This rail crosses a card rack near its back, one at the top and one at the bottom. It carries the backplane's edge and the rear ends of the card guides. Quantity: 600 a year.

Take y forward from the rail's rear face, z inward from the rack's outer face, and x from the middle.

- Side plates stand 431.8 mm apart. Each has an M4 screw at y = 16, z = 5.8, and two round bosses, 3.4 mm across and 1.5 high, at y = 10 and 22 on the same height.
- The backplane is held from behind by eight M2.5 screws at z = 5.03, 55.88 mm apart about the middle. They reach 3 mm into the rail.
- Guides sit at z = 10.28. Their 2.3 x 1.7 mm pegs enter at y = 28, at any of 84 places 5.08 mm apart. Their hooks catch under an edge at y = 31.5, with the barbs 2.0 mm below the seat.
- A cover slides past, up to z = 2.2.

The load is light: the cards' weight, about 10 N, spread along the rail.

Everything except the cross holes runs the full length, so I extrude the section in 6063-T6, saw it to 431.8 mm, drill and anodise it, and tap it last, so that the threads are bare and carry the earth contact.

Three round ports of 3.3 mm run through the section, opened to the inner face by a 60 degree V so that the die needs no closed cores. The middle one is tapped M4, 13 mm deep. The outer two are opened to 3.5 mm for 2.5 mm of depth, and take the side plate's bosses. These stop the rail turning on its single screw.

The rear wall is 4 mm thick, so the backplane screws find 3 mm of thread. The channel behind it lets the tap run out.

A 1.8 mm flange reaches forward to y = 31.5. The guides' hooks pass under it with 0.2 mm to spare. It has all 84 holes of 2.5 mm, so that a guide can go in any place.

The outer face lies at z = 2.5, 0.3 mm clear of the cover.

The part in CadQuery (millimetres):

```python
"""Backplane rail."""

from math import cos, radians, sin, tan
import cadquery as cq

HP = 5.08
HEIGHT = 177
PLACES = 84
RAIL_L = 431.8
SCREW_ROWS = 166.95
ROW_Z = (HEIGHT - SCREW_ROWS) / 2
RAIL_H = (HEIGHT - 156.45) / 2
M25 = 2.5
M4 = 4
RAIL_W = 25.5
RAIL_R = 0.4
MOUTH_DEPTH = 6.5
PORT_Y, PORT_Z, PORT_D, PORT_OPEN, PORT_THREAD = 16, 5.8, 3.3, 60, 13
BOSS_YS = (10, 22)
SEAT_D = 3.5
SEAT_DEPTH = 2.5
GROOVE_Z = 1
GROOVE_W = 1.5
FLANGE_Y, FLANGE_T = RAIL_W + 6, 1.8
PEG_Y, PEG_HOLE = RAIL_W + 2.5, 2.5
NUT_WALL = 4
BACKPLANE_XS = [(k - 3.5) * 11 * HP for k in range(8)]


def screw_port(y):
    reach = RAIL_H - PORT_Z
    half_angle = radians(PORT_OPEN / 2)
    spread = reach * tan(half_angle)
    neck_y = PORT_D / 2 * sin(half_angle)
    neck_z = PORT_D / 2 * cos(half_angle)
    return (
        cq.Workplane("YZ", origin=(-RAIL_L / 2, y, PORT_Z))
        .moveTo(spread, reach)
        .lineTo(neck_y, neck_z)
        .threePointArc((0, -PORT_D / 2), (-neck_y, neck_z))
        .lineTo(-spread, reach)
        .close()
        .extrude(RAIL_L)
    )


def backplane_rail_body():
    under = GROOVE_Z + GROOVE_W
    flange_z = RAIL_H - FLANGE_T
    body = (
        cq.Workplane("YZ", origin=(-RAIL_L / 2, 0, 0))
        .polyline([
            (0, under),
            (NUT_WALL, under),
            (NUT_WALL, flange_z),
            (MOUTH_DEPTH, flange_z),
            (MOUTH_DEPTH, under),
            (RAIL_W, under),
            (RAIL_W, flange_z),
            (FLANGE_Y, flange_z),
            (FLANGE_Y, RAIL_H),
            (0, RAIL_H),
        ])
        .close()
        .extrude(RAIL_L)
    )
    for y in (PORT_Y, *BOSS_YS):
        body = body.cut(screw_port(y))
    return (
        body.edges("|X")
        .filter(lambda e: abs(e.Center().z - PORT_Z) > RAIL_R)
        .fillet(RAIL_R)
    )


bar = backplane_rail_body()

for side in (-1, 1):
    bar = (
        bar.copyWorkplane(cq.Workplane("YZ", origin=(side * RAIL_L / 2, 0, 0)))
        .pushPoints([(PORT_Y, PORT_Z)])
        .circle(M4 / 2)
        .cutBlind(-side * PORT_THREAD)
        .pushPoints([(y, PORT_Z) for y in BOSS_YS])
        .circle(SEAT_D / 2)
        .cutBlind(-side * SEAT_DEPTH)
    )

bar = (
    bar.copyWorkplane(cq.Workplane("XY", origin=(0, PEG_Y, RAIL_H)))
    .rarray(HP, 1, PLACES, 1)
    .hole(PEG_HOLE, FLANGE_T)
)

bar = (
    bar.copyWorkplane(cq.Workplane("XZ"))
    .pushPoints([(x, ROW_Z) for x in BACKPLANE_XS])
    .hole(M25, NUT_WALL)
)

result = bar
```
